- Sucks one well of a microplate empty; eight sit in a row in a wash head.
- Datum: underside of the head z = 0, axis of the well x = 0. The tips leave the head through a rib that reaches down to z −3.
- Tip's axis at x −1.3 mm. The well is 6.8 mm across. A filling tip, 1.1 mm across, hangs beside it at x 1.6.
- The head is drilled to suit, up to a flat floor at z 17. A cross bore of 5.5 mm, centred at z 14, collects from all eight.
- Lower end at z −17, level across the row.
- A pump draws 6 l/min of air through the row. When seven wells are empty, the eighth must still drain.
- Liquid left in the cross bore must not run back.
- Salt buffer; the tips touch the well's bottom with less than 1 N, then rise and suck from 0.3 mm above it.
- 12,000 a year.

The last well sets the bore. With seven tips drawing air, each passes 14.3 ml/s; through 1.0 mm that is 18 m/s, and about four dynamic heads of 200 Pa leave 800 Pa of suction. Lifting water 32.5 mm, to the lowest edge of the mitred opening, needs 320 Pa. A 1.4 mm bore would leave only about 210 Pa, and the well would stay full.

The tip is cut from drawn needle tube of 2 mm with 0.5 mm walls, which leaves 1.1 mm to the well's wall and 1.35 to the filling tip. Stainless 316 resists salt buffer.

It is 34 mm long and stops on the drilled floor, so its length and the drilled depth set the level; the tips are therefore ground in sets. The upper end is mitred at 45°: its point touches the floor of the hole while the bore stays open, 4 mm above the bottom of the cross bore. Liquid lying there cannot drip back.

The lower end is cut square, so flat on the well's bottom it would shut its own bore. The pump must draw only once the tips have risen 0.3 mm: the gap round the bore's edge is then 0.94 mm², more than the bore's 0.79.

The model, in CadQuery:

```python
"""Suction tip. Here its own axis is x = 0 and its lower end z = 0; in the head they lie at x -1.3 and z -17, and the mitre opens along the cross bore."""

import cadquery as cq

TIPS = {"suction": (-1.3, 2, 0.5, -17, 17), "dispense": (1.6, 1.1, 0.2, -14, 2)}  # x, diameter, wall, lower end, upper end
TIP_MITRE = 45  # a suction tip stops on the flat floor of its hole and opens above the pool in the cross bore, so nothing drips back

name = "suction"
mitre = TIP_MITRE

_, d, wall, low, high = TIPS[name]
tube = cq.Workplane("XY").circle(d / 2).circle(d / 2 - wall).extrude(high - low)
if mitre:
    waste = (
        cq.Workplane("XY", origin=(d / 2, 0, high - low - 0.01))
        .transformed(rotate=(0, -mitre, 0))
        .rect(4 * d, 4 * d)
        .extrude(2 * d)
    )
    tube = tube.cut(waste)

result = tube
```
